In a switch's snap toggle a compression spring pushes on a crank pin. This lever guides the spring and takes its thrust, swinging 16° to each side. Distances run from the lever's own pivot.
- Pivot pin 5 mm, pressed in
- Crank axis at 43 mm, with an 8 mm shaft around it
- Crank pin 5 mm, between 30 mm (dead centre) and 36 mm away; it must stay in line with the spring
- Spring: 17 mm outside, 12 mm inside, 26.1 N/mm, 31.8 mm free; 21.5 mm long at dead centre, so 10.3 x 26.1 = 269 N
- A seat 2 mm thick slides on the lever between spring and crank pin
- Room behind the pivot: 6.5 mm
- Greased, indoors
- 40,000 a year

The lever is a flat fork inside the spring, blanked from 2.5 mm sheet. Its body is 11 mm wide. Across the corners that is 11.3 mm, which slides into the 12 mm spring and keeps it from buckling.

The spring stands on two shoulders, 17 mm wide overall and 4 mm from the pivot. That place follows from dead centre: 30 mm less half the pin, the seat and 21.5 mm of spring.

A slot 5.6 mm wide takes the 5 mm crank pin. The prongs end at 38 mm. They still hold the pin at its farthest, 36 mm, and stop 1 mm short of the crank's shaft at dead centre.

The seat presses directly on the pin, so the prongs, 2.7 mm wide each, only guide. The thrust goes from the shoulders into the pivot pin with 269 / (5 x 2.5) = 22 N/mm². Soft DC01 sheet is enough for that, with zinc plating against rust.

The part in CadQuery (millimetres):

```python
"""Toggle lever."""

import math

import cadquery as cq

PIN_D = 5
CRANK_SWING = 100
CRANK_R = 13
SEAT_X = 43
LEVER_T = 2.5
FORK_W = 11
FORK_GAP = 5.6
SHOULDER = 4
CRANK_PIN = cq.Vector(
    CRANK_R * math.cos(math.radians(CRANK_SWING / 2)),
    CRANK_R * math.sin(math.radians(CRANK_SWING / 2)),
    0,
)
TOGGLE_WAY = CRANK_PIN - cq.Vector(SEAT_X, 0, 0)
TOGGLE_L, DEAD_CENTRE_L = TOGGLE_WAY.Length, SEAT_X - CRANK_R
LEVER_HALF = [
    (0, DEAD_CENTRE_L - 4.5, 0),
    (FORK_GAP / 2, DEAD_CENTRE_L - 2, 2),
    (FORK_GAP / 2, TOGGLE_L + 2, 1),
    (FORK_W / 2, TOGGLE_L + 2, 1),
    (FORK_W / 2, SHOULDER, 0.3),
    (8.5, SHOULDER, 1),
    (8.5, -1, 2),
    (4, -5.3, 3),
]


def symmetric(half):
    return half + [(-x, y, r) for x, y, r in half[::-1]]


def stamping(corners, thickness, holes=()):
    """A flat blank with corners (x, y, radius) and round holes (x, y, d)."""
    blank = cq.Workplane("XY").polyline([c[:2] for c in corners]).close().extrude(thickness)
    for x, y, radius in corners:
        if radius:
            corner = cq.selectors.NearestToPointSelector((x, y, thickness / 2))
            blank = blank.edges("|Z").edges(corner).fillet(radius)
    for x, y, d in holes:
        blank = blank.cut(cq.Workplane("XY").center(x, y).circle(d / 2).extrude(thickness))
    return blank


LEVER = (symmetric(LEVER_HALF)[:-1], LEVER_T, [(0, 0, PIN_D)])

result = stamping(*LEVER)
```
